A model-aircraft servo needs a rating label on its upper face. The face is black ABS with a flat recess of 10.2 x 5.4 mm, 0.12 mm deep, with 0.55 mm corner radii. The label sits centred in that recess and must not stand above the surrounding face, where fingers would peel it. It is placed by hand as the last step of assembly, and it sees damp sheds, sunlight and handling but no load. We use 200,000 a year.

Self-adhesive PET film suits this: it does not swell in damp air as paper does, and it lies flat. At 0.1 mm thick it ends 0.02 mm below the face.

The outline is 9.7 x 4.9 mm, which leaves 0.25 mm all round for placing by hand. Corners of 0.3 mm radius keep that gap even round the recess's corners and give no sharp point to lift. Die cutting makes the outline in one stroke from the roll.

The model, in build123d:

```python
"""Label."""

from build123d import *

label_w = 9.7
label_l = 4.9
label_t = 0.1
label_r = 0.3

with BuildPart() as label:
    with BuildSketch():
        RectangleRounded(label_w, label_l, label_r)
    extrude(amount=label_t)

result = label.part
```
